Two lifting chains pull up a fork carriage, and this piece takes their pull. Measure backward from the carriage plate's rear face and sideways from the centreline.

The chain anchors have M12 studs at 23 back, 55 either side, each pulling up to 9.5 kN. A fixed cylinder stands upright at 65 back on the centreline; its widest ring, 86 across, must pass as the carriage moves. Side plates of the carriage have their inner faces at 210 either side. A measuring wire ends in an M5 stud at 50 back, 105 to the near side. On the far side a moving cable chain hangs 72 back. Three thin cables run down the carriage plate there, between 115 and 129 from the centreline and 7 off its face, and their plugs must get past.

Make it for 200 trucks a year.

The bar works as a short shelf, so the anchors sit close to the carriage plate and the bar is welded along it and to both side plates. It is 20 mm S355, laser-cut. One chain's 9.5 kN at 23 mm gives 219 N m. Even if only a 50 mm strip carried that, the stress would be about 66 MPa.

The bar is 420 mm long and 42 deep. On the near side it deepens to 68, to hold the wire's M5 thread. On the far side it stays shallow and clears the cable chain by 30 mm.

A round cut-out of 94 mm passes the cylinder's ring with 4 mm all round, and still leaves 18 mm of bar in front of it. Against the carriage plate a notch, 32 wide and 15 deep, lets the cables and plugs through.

The model, in build123d:

```python
"""Anchor bar.

X = 0 is the carriage plate's front face, so its rear face, from which the brief measures, is at X = -20. Backward is -X, the far side is +Y.
"""

from build123d import *

SIDES = (-1, 1)
CLEAR = {3: 3.4, 4: 4.5, 5: 5.5, 6: 6.6, 8: 9, 10: 11, 12: 13.5}  # clearance holes, ISO 273
FACE_T = 20
CHEEK_Y = 230
ROLLER_PLATE_T = 20
ANCHOR_BAR_T = 20
ANCHOR_BAR_X = (-62, -88)
ANCHOR_BAR_Y = -88
ANCHOR_BAR_WAY = (15, 106, 138)
RAM_X = -85
CHAIN_Y = 55
CHAIN_R = 42
BRIDGE_RING = 86
WIRE_AT = (RAM_X, -105)


def rect(u0, u1, v0, v1, radius=0, mode=Mode.ADD):
    with Locations(((u0 + u1) / 2, (v0 + v1) / 2)):
        if radius:
            RectangleRounded(abs(u1 - u0), abs(v1 - v0), radius, mode=mode)
        else:
            Rectangle(abs(u1 - u0), abs(v1 - v0), mode=mode)


def holes(d, points):
    with Locations(*points):
        Circle(d / 2, mode=Mode.SUBTRACT)


WIRE_EYE = (WIRE_AT[0] + 15, WIRE_AT[1])

half = CHEEK_Y - ROLLER_PLATE_T
with BuildPart() as bar:
    with BuildSketch():
        rect(ANCHOR_BAR_X[0], -FACE_T, -half, half)
        rect(ANCHOR_BAR_X[1], -FACE_T, -half, ANCHOR_BAR_Y)
        holes(BRIDGE_RING + 8, [(RAM_X, 0)])
        holes(CLEAR[12], [(RAM_X + CHAIN_R, s * CHAIN_Y) for s in SIDES])
        rect(-FACE_T - ANCHOR_BAR_WAY[0], 0, *ANCHOR_BAR_WAY[1:], 6, Mode.SUBTRACT)  # cable way
        holes(5, [WIRE_EYE])
    extrude(amount=ANCHOR_BAR_T)

result = bar.part
```
